On the deck of a racing quadcopter this part holds a 12 g camera that the pilot tilts by hand from 13.5 degrees down to 29 degrees up, and it must keep its shape under a 12 N sideways knock. With the deck's face below the camera as datum, the camera is 26 mm wide and has an M2 thread in each side on a pivot axis 15.4 mm up; two M2 screws with 0.8 mm heads go through the deck 7 mm either side of the middle, and the swinging camera comes down to 2.2 mm above the deck. Propellers of 38 mm radius turn about axes 54 mm to each side and 10.6 mm ahead of the pivot. Yearly need: 2,000.

The 2.2 mm under the camera sets the thickness: 1 mm of sheet and a 0.8 head leave 0.4. One U of DC01 steel, cut by laser and bent twice, gives both ears and the base without a press tool, which suits 2,000 a year.

The ears stand 26 apart inside, so the pivot screws pull them flat against the camera and friction holds the tilt. They are 9 wide with round tops. Their outer faces, 28 apart, stay about 2.5 mm from the propeller tips.

A 12 N knock puts 6 N on each ear. At the top of the bend, 13.4 below the pivot, that is 80 N mm / (9 x 1²/6) = 54 MPa, well below yield. The inside bend radius is 1 mm, equal to the sheet. Each ear has a 2.2 pivot hole between two short curved openings.

The part in FreeCAD (millimetres):

```python
"""Camera bracket."""

import math

import FreeCAD as App
import Part
from FreeCAD import Vector

M2_CLEAR = 2.2
PIVOT_H = 15.4
BRACKET_T, BRACKET_W, BRACKET_R, BRACKET_TOP = 1, 9, 1, 10
BRACKET_SLOT_AT, BRACKET_SLOT_W, BRACKET_SLOT_ARC, BRACKET_SCREW_X = 6.5, 2, 14, 7
CAMERA_W = 26


def pair(point):
    return [(point[0], point[1]), (-point[0], point[1])]


def polar(radius, angle):
    """A point on the YZ plane, the angle counted from +Y."""
    a = math.radians(angle)
    return Vector(0, radius * math.cos(a), radius * math.sin(a))


def through(edges):
    """A closed profile on the YZ plane, extruded both ways along X."""
    face = Part.Face(Part.Wire(edges))
    face.translate(Vector(-CAMERA_W, 0, 0))
    return face.extrude(Vector(2 * CAMERA_W, 0, 0))


def arc_slot(angle):
    """A round-ended slot along an arc about the pivot."""
    r = BRACKET_SLOT_W / 2
    inner, outer = BRACKET_SLOT_AT - r, BRACKET_SLOT_AT + r
    start, end = angle - BRACKET_SLOT_ARC / 2, angle + BRACKET_SLOT_ARC / 2
    start_tip = polar(BRACKET_SLOT_AT, start) + polar(r, start - 90)
    end_tip = polar(BRACKET_SLOT_AT, end) + polar(r, end + 90)
    return through([
        Part.Arc(polar(outer, start), polar(outer, angle), polar(outer, end)).toShape(),
        Part.Arc(polar(outer, end), end_tip, polar(inner, end)).toShape(),
        Part.Arc(polar(inner, end), polar(inner, angle), polar(inner, start)).toShape(),
        Part.Arc(polar(inner, start), start_tip, polar(outer, start)).toShape(),
    ])


def bracket_ear():
    """The side of the bracket, about its pivot."""
    r = BRACKET_W / 2
    low, high = -PIVOT_H * 1.5, BRACKET_TOP - r
    a, b = Vector(0, -r, low), Vector(0, r, low)
    c, d = Vector(0, r, high), Vector(0, -r, high)
    ear = through([
        Part.LineSegment(a, b).toShape(),
        Part.LineSegment(b, c).toShape(),
        Part.Arc(c, Vector(0, 0, BRACKET_TOP), d).toShape(),
        Part.LineSegment(d, a).toShape(),
    ])
    ear = ear.cut(Part.makeCylinder(M2_CLEAR / 2, 2 * CAMERA_W, Vector(-CAMERA_W, 0, 0), Vector(1, 0, 0)))
    for angle in (90, 270):
        ear = ear.cut(arc_slot(angle))
    return ear


def round_bottom_box(width, z, radius):
    """A box centred on the Z axis, its two bottom edges along Y rounded."""
    box = Part.makeBox(width, 2 * BRACKET_W, PIVOT_H + BRACKET_TOP, Vector(-width / 2, -BRACKET_W, z))
    edges = [
        e for e in box.Edges
        if abs(e.CenterOfMass.z - z) < 1e-4 and abs(abs(e.CenterOfMass.x) - width / 2) < 1e-4
    ]
    return box.makeFillet(radius, edges)


bent = round_bottom_box(CAMERA_W + 2 * BRACKET_T, 0, BRACKET_R + BRACKET_T)
bent = bent.cut(round_bottom_box(CAMERA_W, BRACKET_T, BRACKET_R))

bracket = bent.common(bracket_ear().translated(Vector(0, 0, PIVOT_H)))
for x, y in pair((BRACKET_SCREW_X, 0)):
    bracket = bracket.cut(Part.makeCylinder(M2_CLEAR / 2, 3 * BRACKET_T, Vector(x, y, -BRACKET_T)))

result = bracket.removeSplitter()
Part.show(result)
```
